This is the left side plate of the tilting seat behind a vacuum head that carries 800 kg of glass. Measure forward and up from the tilt axis, in mm.

- A 55 hub tube on the tilt axis is welded in.
- A 30 pin at (18, 112) takes the tilt links. They pull with up to 74 kN, half of it on this plate. The pin must not turn here: a 6 thick locking plate lies on the outer face, held by two M6 × 16 screws at (38, 101) and (38, 123).
- A 12 cross plate, front face at 48 forward, spans heights −106 to 75.5 against the inner face.
- Two 20 jaws butt at 48 forward, at heights −94 to −74 and 67.5 to 87.5.
- The inner face is 52 from the machine's middle. Near the tilt axis, fork cheeks begin at 67.

Outdoors; 150 a year.

Everything here is welded, so I use S355, laser-cut. Between 52 and 67 mm there is room for a 12 mm plate with 3 mm to the fork. It also gives the M6 screws 10 mm of thread behind the locking plate, so the holes are tapped straight into it.

The front edge is straight and flush with the cross plate at 48 mm, so both jaws butt squarely against it. It runs on to 15 mm below the lower jaw, which leaves a ledge for the weld.

Round the hub I leave a 42 mm radius, and round the link pin 30 mm. The weakest section at the pin runs through a screw hole: (15 + 9) × 12 = 288 mm², or 128 MPa under 37 kN.

The pin's hole is bored after welding, in line with the other ear, because welding would draw the two out of line.

The model, in FreeCAD:

```python
"""Seat ear left."""

import math
import FreeCAD as App
import Part
from FreeCAD import Vector

PLATE = 12
THICK = 20
WELD_GAP = 0.4  # round a boss or tube that is welded into a cut hole
BUSH = {50: (60, 40, 68, 5), 40: (50, 30, 58, 5), 30: (38, 20, 46, 4)}  # ISO 4379: outside, length, flange, its thickness
LINK_PIN_D = 30
SHIM, SHIM_PLAY = 2, 0.5  # a fork is welded within 2, and its shims are chosen to leave this play
FORK_GAP = SHIM + SHIM_PLAY
KEEPERS = {30: (4, 6, (20, 11)), 40: (6, 8, (25, 15)), 50: (7, 8, (40, 22))}  # for each size of pin: depth of its slot, the keeper's screws and where they lie
JIB_Y = 67
CRANK = (18, 112)
HUB = (55, 2 * (JIB_Y - FORK_GAP - BUSH[30][3]))
SEAT_BACK = 36
JAW_LOW = -74
SWIVEL_TUBE = (70, 127)
TUBE_LOW = JAW_LOW + SHIM + BUSH[40][3]
WORM_TOP = TUBE_LOW + SWIVEL_TUBE[1] + BUSH[40][3]
JAW_HIGH = WORM_TOP + FORK_GAP


def polar(radius, angle, centre=(0, 0)):
    return centre[0] + radius * math.cos(math.radians(angle)), centre[1] + radius * math.sin(math.radians(angle))


def heading(start, end):
    return math.degrees(math.atan2(end[1] - start[1], end[0] - start[0]))


def shifted(centre, points):
    return [(centre[0] + x, centre[1] + y) for x, y in points]


def keeper_screws(diameter, centre=(0, 0)):
    x, y = KEEPERS[diameter][2]
    return shifted(centre, [(x, -y), (x, y)])


def closed(runs):
    """A face from (start, middle, end) arcs, or bare corners, joined by straight lines."""
    edges = []
    for (start, middle, end), following in zip(runs, runs[1:] + runs[:1]):
        if middle is not None:
            edges.append(Part.Arc(start, middle, end).toShape())
        if (end - following[0]).Length > 1e-6:
            edges.append(Part.LineSegment(end, following[0]).toShape())
    return Part.Face(Part.Wire(edges))


def wrap(*circles):
    """A taut band, anticlockwise round circles (x, y, radius); a negative radius is a hollow."""
    normals = [heading(a, b) - math.degrees(math.acos((a[2] - b[2]) / math.dist(a[:2], b[:2]))) for a, b in zip(circles, circles[1:] + circles[:1])]
    runs = []
    for k, (x, y, radius) in enumerate(circles):
        turn = (normals[k] - normals[k - 1]) % 360 - 360 * (radius < 0)
        start, middle, end = (Vector(*polar(radius, normals[k - 1] + turn * f, (x, y)), 0) for f in (0, 0.5, 1))
        runs.append((start, middle if radius else None, end))
    return closed(runs)


def holes(diameter, *places):
    """Cutters for through holes along Z at each place."""
    return [Part.makeCylinder(diameter / 2, 3 * PLATE, Vector(x, y, -PLATE)) for x, y in places]


def make_seat_ear():
    front = SEAT_BACK + PLATE
    outline = wrap((-5, -85, 22), (front, JAW_LOW - 35, 0), (front, JAW_HIGH + THICK, 0), (*CRANK, 30), (0, 0, 42))
    ear = outline.extrude(Vector(0, 0, PLATE))
    return ear.cut(holes(HUB[0] + WELD_GAP, (0, 0)) + holes(LINK_PIN_D, CRANK)).removeSplitter()


plain = make_seat_ear()
ear = plain.cut(holes(KEEPERS[LINK_PIN_D][1], *keeper_screws(LINK_PIN_D, CRANK)))

result = ear.removeSplitter()
Part.show(result)
```
